- The handle by which people push and steer a robot, often with gloves on.
- A bought thumb rocker clamps round its middle. It is made for a bar of 45 mm outside diameter.
- Two end brackets hold it. Their inner faces stand 392 mm apart, and each has a round socket, 45.1 mm across and 6 mm deep. The bar is glued into one of the sockets, which keeps it from turning.
- Load: 300 N by hand, at worst in the middle.
- Warm, humid air. The whole robot should stay light.
- Volume: 50 a year.

Rocker and sockets settle the outside, so what remains is the wall, the material and how the ends are made.

Taken as a beam on two supports, the bar sees 300 x 392 / 4 = 29,400 N mm. A 45 mm tube with a 2 mm wall has a section modulus of 2,780 mm³, so the stress is about 11 MPa. Strength would allow less, but the wall also has to bear the rocker's clamp and knocks. A solid bar would weigh nearly six times as much for nothing.

6063-T6 is sold as drawn or extruded round tube in this size, doesn't rust under a chipped coat and takes powder paint.

The length is 404 mm, so the ends reach the bottoms of both sockets. Plain square ends are enough because the sockets hide them. But they leave only 0.1 mm of room: bought tube can be further than that over 45 mm, and powder paint adds about 0.15 mm across. So the last 6 mm at each end are turned to 45.0 mm where the tube is over size, and masked from the paint, which also leaves bare metal for the glue. The rest of the work is one saw cut at each end, deburred, and the coating.

CAD program (CadQuery, mm):

```python
"""Push bar."""

import cadquery as cq

BAR_D = 45
BAR_X = 196
BAR_SOCKET = 6

BAR_L, BAR_WALL = 2 * (BAR_X + BAR_SOCKET), 2


result = (
    cq.Workplane("XY")
    .circle(BAR_D / 2)
    .circle(BAR_D / 2 - BAR_WALL)
    .extrude(BAR_L)
)
```
